Please design the identification for a gas purifier that hangs on a laboratory wall. It shows which end is the inlet, and the user writes the date of fitting on it.

It goes on a polished stainless cylinder, 38.1 ± 0.25 mm in diameter. Taking the middle of the cylinder as datum, the straight surface runs 267 mm each way. Wall clips close round the bare metal anywhere beyond 117 mm from the middle, so that zone stays free. The front and both sides should be readable, and the back faces the wall.

Staff wipe the unit with isopropyl alcohol, and it works at 5 to 50 °C. The cylinder is baked and polished before this item is added. The yearly need is 3,000.

Polyester film 0.1 mm thick withstands alcohol, where paper would soak it up, and bends easily round a 19 mm radius. It is self-adhesive. The adhesive and the print still need a wiping test. The handwritten date needs a cover: isopropyl alcohol dissolves ordinary marker ink, so wiping takes it off bare film. Each label therefore comes with a clear self-adhesive polyester patch of 20 by 50 mm, 0.05 mm thick, on its own backing. It ships in the purifier's bag of loose ferrules, and the user sticks it over the date once the ink is dry. The date goes in a printed box of 10 by 40 mm, which leaves 5 mm of patch to seal on the label all round; a line of print beside the box says to cover it. The box runs lengthwise along the cylinder, so the patch bends only across its 20 mm. The patch's adhesive goes into the same wiping test.

The label is 200 mm long and centred, so it ends 100 mm from the middle and stays 17 mm clear of the clip zone at each end. It wraps 358° of the cylinder, which gives print on the front and both sides, with the seam turned to the wall. The 2° left open is a gap of about 0.7 mm; on the smallest cylinder it closes, and the ends overlap by about 0.1 mm.

Unrolled, the shape is a plain rectangle of about 119 by 200 mm. A steel-rule die cuts it, with no holes or tabs to line up when it is wrapped on.

CAD program (build123d, mm):

```python
"""Label."""

from build123d import *

BODY_D = 38.1
LABEL_L, LABEL_T = 200, 0.1  # the clear patch for the date comes loose, and isn't drawn
LABEL_WRAP = 358  # seam at the back

with BuildPart() as label:
    with BuildSketch(Plane.YZ.rotated((0, 0, (360 - LABEL_WRAP) / 2))):
        with Locations((BODY_D / 2, 0)):
            Rectangle(LABEL_T, LABEL_L, align=(Align.MIN, Align.CENTER))
    revolve(axis=Axis.Z, revolution_arc=LABEL_WRAP)

result = label.part
```
